- Closes the underside of a hollow, milled aluminium robot arm over its drive bands. It comes off when they are inspected.
- Datum: shoulder axis, x along the arm; mm.
- The opening starts at x = 200, where it is 209 to each side, and narrows to 174 at x = 664. There another cover begins and the opening runs on beneath it.
- The arm's outer faces lie 16 outside the opening. The arm is 130 deep and can be recessed for the lid.
- Without the lid the arm is an open channel. A loaded fork twists it with about 0.7 kN m.
- A turning part passes 35 below the arm.
- Vacuum, 0 to 80 °C.
- 24 wanted each year.

This lid is structure as well as cover: an open channel is soft in twist, a closed box is not. The lid has to carry shear round the section, so its screws matter more than its thickness.

Midway the box encloses about 400 x 122 mm. A twist of 0.7 kN m makes a shear flow of 700,000 / (2 x 48,800) = 7 N/mm. With screws every 55 mm each passes on about 0.4 kN, which an M4 can hold by friction. That gives nine on each side, plus two at the shoulder end.

I cut it by laser from 4 mm 5052 sheet. It laps 12 mm on to the side walls, enough for the screws, and stops 4 mm short of the arm's faces. The heads are countersunk and the lid lies flush. The far end stops 1 mm before the next cover.

The model, in build123d:

```python
"""Upper arm lid, drawn upside down: z = 0 lies against the arm, and the countersunk face, which looks down in use, is on top. x runs from the shoulder axis."""

import math
from collections import namedtuple
from build123d import *

UP = (0, 0, 1)
BELOW = (Align.CENTER, Align.CENTER, Align.MAX)


def polar(radius, angle, x=0, y=0):
    return x + radius * math.cos(math.radians(angle)), y + radius * math.sin(math.radians(angle))


def mirrored(points):
    """The points, and their images across the x axis."""
    return [(x, way * y) for x, y in points for way in (1, -1)]


Thread = namedtuple("Thread", "pitch core clear bore head key")
M = {3: Thread(0.5, 2.5, 3.4, 6.5, 5.5, 2.5), 4: Thread(0.7, 3.3, 4.5, 8, 7, 3), 5: Thread(0.8, 4.2, 5.5, 9.5, 8.5, 4), 6: Thread(1, 5, 6.6, 11, 10, 5),
     8: Thread(1.25, 6.8, 9, 14, 13, 6), 10: Thread(1.5, 8.5, 11, 17.5, 16, 8), 12: Thread(1.75, 10.2, 13.5, 20, 18, 10)}
SUNK_HEAD = 2.24  # ISO 10642: head diameter over thread diameter
LINK = 850  # shoulder to elbow, and elbow to wrist
Link = namedtuple("Link", "inner outer depth wall skin")  # radii at the two joints
UPPER = Link(240, 175, 130, 16, 9)
LID_T = 4
LID_LIP = 4
LID_CORNER = 10
VENT_D, FORE_VENTS, ARM_VENTS = 5.5, *[[(first + 130 * k, 0) for k in range(3)] for first in (305, 370)]


def beside(link, x, inset):
    """The point at x that lies that far inside the link's left side."""
    slope = (link.inner - link.outer) / LINK
    return x, (link.inner - inset - x * slope) / math.sqrt(1 - slope ** 2)


ARM_LID_X = 187
ELBOW_COVER_X = 664
ARM_LID_SCREWS = mirrored([beside(UPPER, 205 + 55 * k, 10.5) for k in range(9)] + [(ARM_LID_X + 6.5, 110)])


def spots(points, level, way=UP):
    """Places on the face at that level which looks toward way. A point gives the two other coordinates, in the order x, y, z."""
    axis = [abs(k) for k in way].index(1)
    return [Location(Plane((*p[:axis], level, *p[axis:]), z_dir=way)) for p in points]


def holes(places, d, depth):
    with Locations(*places):
        Cylinder(d / 2, depth, align=BELOW, mode=Mode.SUBTRACT)


def countersunk(places, m, depth):
    holes(places, M[m].clear, depth)
    with Locations(*places):
        Cone(m / 2, SUNK_HEAD * m / 2, (SUNK_HEAD - 1) * m / 2, align=BELOW, mode=Mode.SUBTRACT)


def raise_up(sketch, low, high, mode=Mode.ADD):
    extrude(Pos(0, 0, low) * sketch, high - low, dir=UP, mode=mode)


def wraps(circles):
    """Counter-clockwise round circles (x, y, radius): each with the next, the normal where the outline reaches it, and the angle turned on it."""
    pairs = list(zip(circles, circles[1:] + circles[:1]))
    normals = [math.degrees(math.atan2(b[1] - a[1], b[0] - a[0]) - math.acos((a[2] - b[2]) / math.dist(a[:2], b[:2]))) for a, b in pairs]
    return [(a, b, before, (after - before) % math.copysign(360, a[2])) for (a, b), before, after in zip(pairs, normals[-1:] + normals, normals)]


def hull(*circles):
    """The outline of tangents and arcs round circles; one with a negative radius presses it in from outside."""
    with BuildSketch() as sketch:
        with BuildLine():
            for a, b, start, turn in wraps(circles):
                if a[2]:
                    CenterArc(a[:2], abs(a[2]), start + 180 * (a[2] < 0), turn)
                Line(polar(a[2], start + turn, *a[:2]), polar(b[2], start + turn, *b[:2]))
        make_face()
    return sketch.sketch


def link_room(link, start, end, inset, corner):
    """An outline that follows the link's sides from start to end, or round the outer joint if there is no end."""
    x, y = beside(link, start + corner, inset + corner)
    far = beside(link, (end or 0) - corner, inset + corner)
    return hull((x, y, corner), (x, -y, corner), *([(far[0], -far[1], corner), (*far, corner)] if end else [(LINK, 0, link.outer - inset)]))


def arm_lid_outline(grow=0):
    return link_room(UPPER, ARM_LID_X - grow, ELBOW_COVER_X - 1 + grow, LID_LIP - grow, LID_CORNER + grow)


outline = arm_lid_outline()
screws = ARM_LID_SCREWS
vents = ()

with BuildPart() as part:
    raise_up(outline, 0, LID_T)
    countersunk(spots(screws, LID_T), 4, LID_T)
    if vents:
        holes(spots(vents, LID_T), VENT_D, LID_T)

result = part.part
```
